The cell's fixed front window needs an upright at each side of its frame. Each upright stands between two horizontal bars of 20 mm square mild steel, whose facing surfaces are 665 mm apart.

A clear pane, 5 mm thick and 4.6 kg, lies on the outer face of the frame. It is held by 14 screws, M4 x 25, of which two go into each upright: 104 mm above and below its middle, 10 mm in from the pane's edge. The pane is taken off now and then, always from outside, and nobody can get a spanner behind it.

The frame is painted and stands indoors. Keep the view wide. We need 120 a year.

The upright carries little: 45 N of pane over 14 screws is about 3 N each. What matters is a flush seat for the pane and threads that last.

I take the same section as the bars, 20 x 20 mm, with a 2 mm wall. Mild steel tube welds to them and takes the same paint. It is sawn square to 665 mm, so it drops between the bars and needs no other shaping.

Since nobody can hold a nut, the M4 threads are in the tube itself. One 2 mm wall gives under three turns of thread. The hole therefore goes through both walls and is tapped in both, which doubles that. Both are tapped in one pass, with a long nut tap that has at least 20 mm of thread: the walls are 16 mm apart, and a common M4 tap, with about 13 mm, would leave the near wall before it bites the far one. The two threads would then be out of step and the screw would jam. Behind the 5 mm pane the screw has 20 mm left, just enough to reach through the far wall. The holes sit on the tube's centre line, 10 mm from its edge.

The model, in build123d:

```python
"""Window stile."""

from collections import namedtuple
from functools import cache
from build123d import *

TUBE_CORNER = 1.25
Tube = namedtuple("Tube", "face depth wall")
SASH = Tube(20, 20, 2)
WINDOW_Z = 1365
FASCIA_Z = 2070
WINDOW_STILE_SCREWS = (-104, 104)
DOWN = (Align.CENTER, Align.CENTER, Align.MAX)


def grid(xs, ys, z=0):
    return [Pos(x, y, z) for x in xs for y in ys]


def hole(d, places, depth):
    """Plain holes, down from each place."""
    with Locations(*places):
        Cylinder(d / 2, depth, align=DOWN, mode=Mode.SUBTRACT)


def tube(size, length):
    """Rectangular tube along x, with its outer face on z = 0."""
    with BuildSketch() as section:
        with Locations((0, -size.depth / 2)):
            RectangleRounded(size.face, size.depth, TUBE_CORNER * size.wall)
            RectangleRounded(size.face - 2 * size.wall, size.depth - 2 * size.wall, (TUBE_CORNER - 1) * size.wall, mode=Mode.SUBTRACT)
    extrude(Plane.YZ * section.sketch, amount=length / 2, both=True)


@cache
def make_window_stile():
    with BuildPart() as stile:
        tube(SASH, FASCIA_Z - WINDOW_Z - 2 * SASH.face)
        hole(4, grid(WINDOW_STILE_SCREWS, [0]), SASH.depth)
    return stile.part


result = make_window_stile()
```
